To remove play from a lead screw drive, a second nut has to be pressed away from a fixed one by a coil spring, and follow the wear without turning. The greased steel screw is 6.35 mm across with a right-hand thread of 2 mm lead, a 4.85 mm root, where its groove is 0.8 mm wide, and 15 degree flanks, and turns at up to 1,200 rpm. All positions count from the fixed nut's flange face: a slot 3.2 mm wide and 2.5 mm deep crosses it, and the spring stands on it. That spring is 13.4 mm outside and 10.6 mm inside, and gives the wanted 53 N when 9.5 mm long. The threads may start at any angle, so allow 0.5 mm either way. At the end of the stroke another part stands 12.3 mm from the face, and a floor lies 8 mm below the axis. 500 a year.

The nut has to slide freely inside its spring and still carry it. Its body is 10.2 mm across in the 10.6 mm spring, and a rim of 14.5 mm at the far end covers the spring's last coil. With a nominal gap of 1 mm to the fixed nut, the rim's seat lies 8.5 mm along the body, which makes the spring 9.5 mm long.

Two dogs, 3.1 mm wide and 2.5 mm long, reach into the slot. They engage by 1 to 2 mm over the allowed range of gap and never touch its bottom. Their 6.8 mm bore clears the screw.

The thread is 10 mm long, five turns with about 52 mm² of flank, so the spring loads it with 1 MPa. Phosphor bronze suits that on greased steel. Body and thread are turned in one chucking, and the dogs are milled after.

The part in CadQuery (millimetres):

```python
"""Take-up nut. Along z, away from the fixed nut; origin at the root of its dogs, at the nominal gap 1 mm from that nut's flange face."""

import math
import cadquery as cq

LEAD_IN = 0.3  # chamfer round the dogs' tips
SIDE = 80
OFFSET = -10  # like SIDE, BRACKET_X, BRACKET_T and BEARING_X, it only sets where the thread is drawn to start
BRACKET_X = 7
LEAD = 2
ROOT_D = 4.85
FLANK = 15
GROOVE_TIP = 0.8  # width of the groove at its root
NUT_T = 4
NUT_MINOR, NUT_MAJOR, NUT_PLAY, FILM = 5.2, 6.7, 0.06, 0.005  # play along the screw, and grease on the flank that bears
NUT_TIP = LEAD - GROOVE_TIP - (NUT_MAJOR - ROOT_D) * math.tan(math.radians(FLANK)) + NUT_PLAY
DOG_W = 3.1
DOG_L = 2.5
DOG_BORE = 6.8
TAKE_UP_D, TAKE_UP_GAP, TAKE_UP_RIM_D, TAKE_UP_RIM_L = 10.2, 1, 14.5, 1.5
SPRING_L = 9.5
BRACKET_T = 8
BEARING_X = 6
HOUSING_X = SIDE / 2
SHOULDER_X = HOUSING_X + BEARING_X
NUT_X = OFFSET + BRACKET_X + BRACKET_T / 2


def turned(outline):
    """A solid of revolution about z, from its outline as (diameter, z)."""
    return cq.Workplane("XZ").polyline([(d / 2, z) for d, z in outline]).close().revolve(360, (0, 0), (0, 1))


def thread_turn(d_tip, d_open, tip):
    """One turn of a trapezoidal groove that is tip wide at d_tip and opens toward d_open; it starts on +x at z = 0."""
    wide = tip / 2 + abs(d_open - d_tip) / 2 * math.tan(math.radians(FLANK))
    corners = [(d_tip / 2, -tip / 2), (d_open / 2, -wide), (d_open / 2, wide), (d_tip / 2, tip / 2)]
    helix = cq.Wire.makeHelix(LEAD, LEAD, d_tip / 2)
    return cq.Workplane("XZ").polyline(corners).close().sweep(helix, isFrenet=True)


TAKE_UP_Z, TAKE_UP_SEAT = NUT_T + TAKE_UP_GAP, SPRING_L - TAKE_UP_GAP
TAKE_UP_L = TAKE_UP_SEAT + TAKE_UP_RIM_L
TAKE_UP_OUTLINE = [  # (diameter, z), from the dogs' tips to the rim
    (TAKE_UP_D - 2 * LEAD_IN, -DOG_L), (TAKE_UP_D, LEAD_IN - DOG_L), (TAKE_UP_D, TAKE_UP_SEAT), (TAKE_UP_RIM_D, TAKE_UP_SEAT), (TAKE_UP_RIM_D, TAKE_UP_L)]
TAKE_UP_PHASE = (SHOULDER_X - NUT_X - TAKE_UP_Z + LEAD / 2 + NUT_PLAY / 2 - FILM) % LEAD


def nut_grooves(phase, start, end):
    """The turns of a nut's thread from z = start to end."""
    groove = thread_turn(NUT_MAJOR, NUT_MINOR - 0.2, NUT_TIP)
    return [groove.translate((0, 0, phase + k * LEAD)) for k in range(math.floor((start - phase) / LEAD - 0.5), math.ceil((end - phase) / LEAD + 0.5))]


nut = turned([*TAKE_UP_OUTLINE, (NUT_MINOR, TAKE_UP_L), (NUT_MINOR, 0), (DOG_BORE, 0), (DOG_BORE, -DOG_L)])
for groove in nut_grooves(TAKE_UP_PHASE, 0, TAKE_UP_L):
    nut = nut.cut(groove)
beside_dogs = (
    cq.Workplane("XY")
    .rarray(DOG_W + TAKE_UP_D, 1, 2, 1)
    .rect(TAKE_UP_D, TAKE_UP_D)
    .extrude(-DOG_L)
)

result = nut.cut(beside_dogs)
```
